A thumb key on a toy drone's side turns it on by pressing a small switch inside. Datum: floor under the rotors' middle, left side to −y, mm.

The belly's wall there is 1.1 thick polypropylene, nearly upright, its outside at y −14. It has a rounded opening 4.0 wide and 8.2 high centred at x −9.4, z 18, and a round hole of 1.9 at the same x, z 30.

The switch's plunger is 1.7 wide, centred at x −8.1, z 15.4. Its face stands at y −11.0; it needs 2.2 N, travels 0.2 and springs back by itself.

A press anywhere on the key must work, and the key must not rattle, fall out or hold the switch down. It is fitted from inside before the belly goes on. We build 50,000 aircraft a year, with one key each.

A loose button would rattle and could tilt in its opening, so the key hangs on its own spring. Button, leaf and peg are one ABS moulding.

The button is 3.4 x 7.6 mm, which leaves 0.3 mm all round, and stands 1.1 mm proud of the wall. A flange of 0.5 mm behind the wall stops it from coming out. From there a leaf 1 mm thick runs up to a 1.8 mm peg in the upper hole. The peg's end is melted to a head 3.6 mm across, so no screw is needed.

Pressed anywhere, the key swings about the top of the leaf. A nub inside starts 0.4 mm short of the plunger, so a resting key never holds the switch. With the 0.2 mm of switch travel it moves 0.6 mm, a swing of about 3°. Taken as a beam of 6 mm with the button stiff below it, the leaf and the switch's 2.2 N together ask for 3.8 N at the button's middle, or 7.5 N at its upper edge. The leaf's top, 13 mm above the plunger, then bears 3.8 x 10.4 - 2.2 x 13 = 11 N mm, or 7.5 x 6.6 - 2.2 x 13 = 21 N mm. On a section of 3.4 x 1² / 6 = 0.57 mm³ that is 19 or 37 N/mm², a strain of 0.8 or 1.6 % at a modulus of 2300 N/mm². ABS yields at about 40 N/mm², so the leaf bears presses at the middle well, but has hardly anything to spare at the upper edge. The first mouldings must be pressed there some thousands of times before the key is released.

CAD program (CadQuery, mm):

```python
"""Power key."""

from math import radians, tan
import cadquery as cq

FINE_DRAFT = 0.5
GAP = 0.1
KEY_X, KEY_Z, KEY_W, KEY_H, KEY_FACE_Y = -9.4, 18, 3.4, 7.6, 15.1
KEY_FLANGE = 0.5
KEY_PLAY = 0.4
KEY_PAD_Y = 14
KEY_WALL = 1.1
KEY_LEAF = 1
KEY_BACK_Y = KEY_PAD_Y - KEY_WALL - 0.05  # the face of its flange and leaf
KEY_PEG_Z, KEY_PEG_D, KEY_HEAD_D, KEY_HEAD_H = 30, 1.8, 3.6, 0.5  # the key hangs on a leaf that is staked to the belly
BOARD_T = 0.8
LIGHT_Z = 13.9
SWITCH_AT = (-8.1, -8.9)
SWITCH_BODY = (3.5, 2.9, 1.35)
SWITCH_REACH = 2.1
SWITCH_Z = LIGHT_Z + BOARD_T + SWITCH_BODY[2] / 2


def slope(angle):
    return tan(radians(angle))


def across(z, w, h, radius, y0, y1):
    """A rounded rectangle, w by h about height z on the key's axis, extruded from y0 to y1."""
    return (
        cq.Workplane("XZ", origin=(KEY_X, y0, z))
        .rect(w, h)
        .extrude(y0 - y1)
        .edges("|Y")
        .fillet(radius)
    )


def key_shape(grow, y0, y1):
    w, h = KEY_W + 2 * grow, KEY_H + 2 * grow
    return across(KEY_Z, w, h, w / 2 - 0.05, y0, y1)


def peg(d, y0, y1):
    """A round body along y, from y0 to y1, on the peg's axis."""
    return cq.Workplane("XZ", origin=(KEY_X, y0, KEY_PEG_Z)).circle(d / 2).extrude(y0 - y1)


def key_wall_y(z):
    """The outside of the key's patch of wall at height z."""
    return -KEY_PAD_Y - (z - KEY_Z) * slope(FINE_DRAFT)


staked = True  # as fitted, with its head melted; the mould needs False, a plain peg that passes the hole and stands 2 out of the wall

back, wall, half = -KEY_BACK_Y, key_wall_y(KEY_PEG_Z), KEY_W / 2
nub_z, tip = SWITCH_Z - 0.5, SWITCH_AT[1] - SWITCH_REACH - KEY_PLAY
key = key_shape(0, -KEY_FACE_Y, back).faces("<Y").edges().fillet(0.5)

# Flange, leaf, peg, and the nub that bears on the switch
key = key.union(key_shape(KEY_FLANGE, back, back + KEY_LEAF))
leaf_top = KEY_PEG_Z + half
key = key.union(across((KEY_Z + leaf_top) / 2, KEY_W, leaf_top - KEY_Z, half - GAP, back, back + KEY_LEAF))
key = key.union(peg(KEY_W - 2 * GAP, wall + KEY_WALL, back))
if staked:
    key = key.union(peg(KEY_PEG_D, wall, back)).union(peg(KEY_HEAD_D, wall - KEY_HEAD_H, wall))
else:
    key = key.union(peg(KEY_PEG_D, wall - KEY_HEAD_H * (KEY_HEAD_D / KEY_PEG_D) ** 2, back))
nub = (
    cq.Workplane("YZ", origin=(KEY_X - half, 0, 0))
    .polyline([(back, nub_z), (tip, nub_z), (tip, nub_z + 1), (back + KEY_LEAF, nub_z + 2), (back, nub_z + 2)])
    .close()
    .extrude(KEY_W)
)
key = key.union(nub)

result = key
```
